A box beam carries a travelling machine head on two rails. This is its rear wall.

Datum: the beam's middle (x) and its foot (z).
- The end plates it is welded to run through x ±850 at z 0 and 300, then out to ±995 at z 430. From there the beam's ends rise straight to its top at z 508.
- A rail tube is welded along its inside, just below the top. Through it come up to 1500 N, up or down, anywhere along the beam.
- Four inner ribs also weld to it.
- A cable bundle passes at x 300, z 210, through a grommet for a 90 mm hole.
- Two oil pumps of about 2.6 kg hang outside, each on two M4 screws: x 440 and 520, 620 and 700, all at z 395.
- Edges are handled during wiring.
- 200 a year.

Depth makes this wall stiff, so it can be thin. As a 508 mm deep plate of 4.76 mm it sees 1500 × 1700 / 4 / 204,700 = 3 MPa under the rail load. The ribs keep it from buckling, and at about 34 kg it can still be lifted into the weld jig by two people.

I use S235, laser-cut in one piece to the line of the end plates. The 90 mm cable hole is cut with it, low in the wall and well away from the rail tube.

The pumps screw straight into the plate: 4.76 mm gives an M4 thread nearly seven turns, enough for 2.6 kg without nuts inside a closed box. These holes are tapped after welding. The outer edges are broken by 0.3 mm.

The model, in OpenSCAD:

```openscad
// Beam back. Here z counts from the floor: the beam's foot is at z 690. The inner face is at y 0, the outer at y 4.76.

$fn = 96;

T5 = 4.76;
EDGE = 0.3;
FRAME_TOP = 690;
DECK_WAYS = [[300, 940], [430, 940]];
CHAIN_WAY_D = 90;
BEAM_HALF = 995;
BEAM_FOOT = 850;
BEAM_KNEE = 990;
BEAM_CHIN = 1120;
BEAM_TOP = 1198;
TRAY_Z = 865;
CHAIN_Z = TRAY_Z + 35;
CHAIN_WAY = [DECK_WAYS[0][0], CHAIN_Z];
PUMPS = [[480, 1010], [660, 1010]];
PUMP_HOLES = [[-40, 75], [40, 75]];
eps = 0.01;

// A bore through the sheet, at [x, z].
module bore(d, at) {
    translate([at[0], -eps, at[1]])
        rotate([-90, 0, 0])
            cylinder(d = d, h = T5 + 2 * eps);
}

// The cut edges of a sheet that is too large to tumble are brushed; its round holes stay sharp.
// Takes a convex outline.
module brushed_sheet(t, size) {
    hull() {
        translate([0, 0, size])
            linear_extrude(t - 2 * size)
                children();
        linear_extrude(t)
            offset(delta = -size)
                children();
    }
}

module beam_wall(edge = EDGE) {
    translate([0, T5, 0])
        rotate([90, 0, 0])
            union() {
                // The foot, which runs up into the head.
                brushed_sheet(T5, edge)
                    translate([-BEAM_FOOT, FRAME_TOP])
                        square([2 * BEAM_FOOT, BEAM_CHIN - FRAME_TOP]);

                // The head; its slopes run on past the knees into the foot.
                knee_x = 2 * BEAM_FOOT - BEAM_HALF;
                knee_z = 2 * BEAM_KNEE - BEAM_CHIN;
                brushed_sheet(T5, edge)
                    polygon([
                        [-knee_x, knee_z],
                        [knee_x, knee_z],
                        [BEAM_HALF, BEAM_CHIN],
                        [BEAM_HALF, BEAM_TOP],
                        [-BEAM_HALF, BEAM_TOP],
                        [-BEAM_HALF, BEAM_CHIN]
                    ]);
            }
}

difference() {
    beam_wall();
    bore(CHAIN_WAY_D, CHAIN_WAY);
    for (at = PUMPS, hole = PUMP_HOLES)
        bore(4, at + hole);
}
```
